Two battery leads cross the open middle of a small fighting robot, close to moving parts. They need one fixed point.

- The leads are soft silicone wires, 1.3 mm in diameter. They run level, side by side, about 6.6 mm above a boss.
- The boss is 4.4 mm in diameter and has a pilot hole, 5.6 mm deep, for a 1.7 × 5 mm screw with a 3.2 mm head. Its top centre is the datum.
- The leads must go in and out sideways with their plugs on, but stay in when the robot is thrown over.
- The screw must not chafe them.
- The only load is a light tug on the leads.
- One is needed a year.

Plugs can't be threaded through a closed ring, so this is a ring with a slit on top. The slit is 1.2 mm wide, a little less than a lead, and the soft wire is pressed through it. The 5 mm bore leaves both leads loose.

A block 6 mm square carries the ring's axis 6.6 mm above the boss. The screw goes in from above, through the ring, where the slit opens to 3.5 mm for its head, and sits deep in the block on 1.4 mm of plastic. That puts the head more than 1 mm below the bore, where the wires can't rub on it, and leaves 3.6 mm of screw in the boss.

The clip is printed solid in PLA on its side, so the layers run round the ring and don't split when the slit is spread.

CAD program (build123d, mm):

```python
"""Wire clip. Built about the axis of the wires, which is its z."""

from build123d import *

WALL = 1.2
SMALL_CLEAR = 1.9
SMALL_HEAD_D = 3.5
CLIP_W = 6
CLIP_BORE = 5
CLIP_D = 7.8
CLIP_FOOT = 6.6
CLIP_GRIP = 1.4  # plastic under its screw's head

with BuildPart() as clip:
    with BuildSketch():
        Circle(CLIP_D / 2)
        Rectangle(CLIP_W, CLIP_FOOT, align=(Align.CENTER, Align.MAX))
        Circle(CLIP_BORE / 2, mode=Mode.SUBTRACT)
        Rectangle(WALL, CLIP_D, align=(Align.CENTER, Align.MIN), mode=Mode.SUBTRACT)
    extrude(amount=CLIP_W / 2, both=True)
    with Locations(Pos(0, CLIP_D / 2) * Rot(-90, 0, 0)):
        CounterBoreHole(SMALL_CLEAR / 2, SMALL_HEAD_D / 2, CLIP_D / 2 + CLIP_FOOT - CLIP_GRIP)

result = clip.part
```
